Pressing this button starts a toy robot or stops its dance. Take the centre of the surrounding panel's face as the datum. The face looks forward and 20° upward; depths are square to it, in mm. Widths and heights are as seen level from the front, and the openings run level.
- Rim, glued in front of the button: opening 17.8 x 12.3, corners 3.4, rear face 1.8 deep.
- Panel pocket behind the rim: a cross with arms 6.6 wide, 20.3 and 14.8 across, from 1.8 to 3.8 deep. Its floor is open by 18 x 12.5 in the middle, and there is none behind the top arm.
- Switch: its key lies 4.2 behind the datum, measured level; it moves level by 0.25 and needs 1.5 N.
- Rubber pad on the key's axis, between button and switch: 2.4 across, 1.45 thick when fitted; it may give another 0.5.
- The button must not come out forward or fall inward, and carries an on-off sign.
- 100,000 a year.

The rim and the pocket make the button captive, so it needs no fastening. Four lugs, 0.8 mm thick, lie behind the rim and overlap its opening by 0.7 mm. They have 1.2 mm of room before the pocket's floor, which backs all but the top one. That is more than the 0.75 mm that switch and pad can use, so a push on the middle always closes the switch first.

A push at a side or at the bottom edge may not. It tips the button about the opposite lug, and the pin then moves only half as far: 1.2 / cos 20° / 2 = 0.64 mm, which is 0.11 mm short if the pad gives its full 0.5 mm. So the panel's designer is asked to set the pocket's floor 4.2 mm deep instead of 3.8. The lugs then have 1.6 mm of room and the pin 0.85 mm, and the button itself stays the same.

The face is 17.5 x 12 mm, which leaves 0.15 mm a side in the rim, and stands 0.35 mm proud of the panel. It is hollowed from behind to side walls of 1.1 mm.

The switch moves level while the face leans, so a level pin of 2.4 mm in the middle carries the push, and the rubber pad sticks to its end.

It is moulded in ABS, parted behind the lugs and fed at one of them, out of sight. The sign is sunk 0.2 mm into the face, so it costs no printing. Grooves square to the face would run 20° off the mould's level draw and undercut by 0.07 mm, so their walls run level, with about 3° of draft a side.

The part in CadQuery (millimetres):

```python
"""Power button, drawn in its place in the robot: x is to the robot's left, y backward, z up. The brief's datum is at (0, -31.7, 103)."""

import math
import cadquery as cq

DRAFT = 0.6
PLAY = 0.1
BUTTON_Z, BUTTON_Y, BUTTON_TILT = 103, -31.7, 20
RIM_W, RIM_H, RIM_R, RIM_T, RIM_SEAT = 20, 14.5, 4.5, 1.1, 1.8
BUTTON_LUG_W = 5.5
BUTTON_LUG_T = 0.8
SIGN_R, SIGN_LINE, SIGN_DEPTH, SIGN_DRAFT = 3.4, 0.5, 0.2, 3
BOARD_T = 1.2
BOARD_Y = -23.2
BOARD_FRONT_Y = BOARD_Y - BOARD_T
SWITCH_KEY_H = 3.1
KEY_PAD_D = 2.4
KEY_PAD_FITTED = 1.45
POWER_PIN_Y = BOARD_FRONT_Y - SWITCH_KEY_H - KEY_PAD_FITTED
X = cq.Vector(1, 0, 0)
Y = cq.Vector(0, 1, 0)


def sin(degrees):
    return math.sin(math.radians(degrees))


def cos(degrees):
    return math.cos(math.radians(degrees))


def tan(degrees):
    return math.tan(math.radians(degrees))


def rod(d, start, way, length, draft=0):
    """A cone that narrows from its start by the draft."""
    return cq.Solid.makeCone(d / 2, d / 2 - length * tan(draft), length, start, way)


def button_plane(depth):
    """Parallel to the chest at the power button, so far behind the panel's face; it looks inward."""
    way = cq.Vector(0, cos(BUTTON_TILT), -sin(BUTTON_TILT))
    return cq.Vector(0, BUTTON_Y, BUTTON_Z) + way * depth, way


def button_slab(grow, front, back, size=(RIM_W, RIM_H, RIM_R)):
    """The rim's outline, grown, between two such planes; it narrows forward by the draft."""
    (w, h, r), grow = size, grow + 10 * tan(DRAFT)
    outline = cq.Sketch().rect(w + 2 * grow, h + 2 * grow).vertices().fillet(r + grow)
    tube = (
        cq.Workplane("XZ", origin=(0, BUTTON_Y + 12, BUTTON_Z))
        .placeSketch(outline)
        .extrude(22, taper=DRAFT)
    )
    point, way = button_plane(front)
    layer = cq.Workplane(cq.Plane(point, X, way)).rect(300, 300).extrude(back - front)
    return tube.intersect(layer)


def sign_grooves(point, way):
    """The sign's ring and bar, sunk into the face at that point; their walls run level, as the mould draws, and close in by the draft."""
    run = SIGN_DEPTH / cos(BUTTON_TILT)
    ends = [(cq.Workplane(cq.Plane(point + Y * u, X, way)), u * tan(SIGN_DRAFT)) for u in (-run, run)]
    outer = cq.Solid.makeLoft([plane.circle(SIGN_R - inset).val() for plane, inset in ends], True)
    inner = cq.Solid.makeLoft([plane.circle(SIGN_R - SIGN_LINE + inset).val() for plane, inset in ends], True)
    bar = cq.Solid.makeLoft(
        [plane.rect(SIGN_LINE - 2 * inset, SIGN_R - 2 * inset).val() for plane, inset in ends], True
    )
    return outer.cut(inner), bar


point, way = button_plane(-0.35)
back = RIM_SEAT + BUTTON_LUG_T
ring, bar = sign_grooves(point, way)

button = (
    button_slab(-RIM_T - 1.5 * PLAY, -0.35, back)
    .faces(cq.selectors.DirectionMinMaxSelector(way, directionMax=False))
    .edges()
    .fillet(0.4)
    # Two bars, whose ends are the lugs at the button's sides, top and bottom
    .union(button_slab(0, RIM_SEAT, back, (RIM_W - 0.8, BUTTON_LUG_W, 1)))
    .union(button_slab(0, RIM_SEAT, back, (BUTTON_LUG_W, RIM_H - 0.8, 1)))
    .cut(button_slab(-2 * RIM_T - 1.5 * PLAY, 1.1, 10))
    .union(cq.Workplane(obj=rod(KEY_PAD_D, cq.Vector(0, POWER_PIN_Y, BUTTON_Z), Y * -1, 2.2, -DRAFT)))
    # the moulded on-off sign
    .cut(cq.Workplane(obj=ring))
    .cut(cq.Workplane(obj=bar))
)

result = button
```
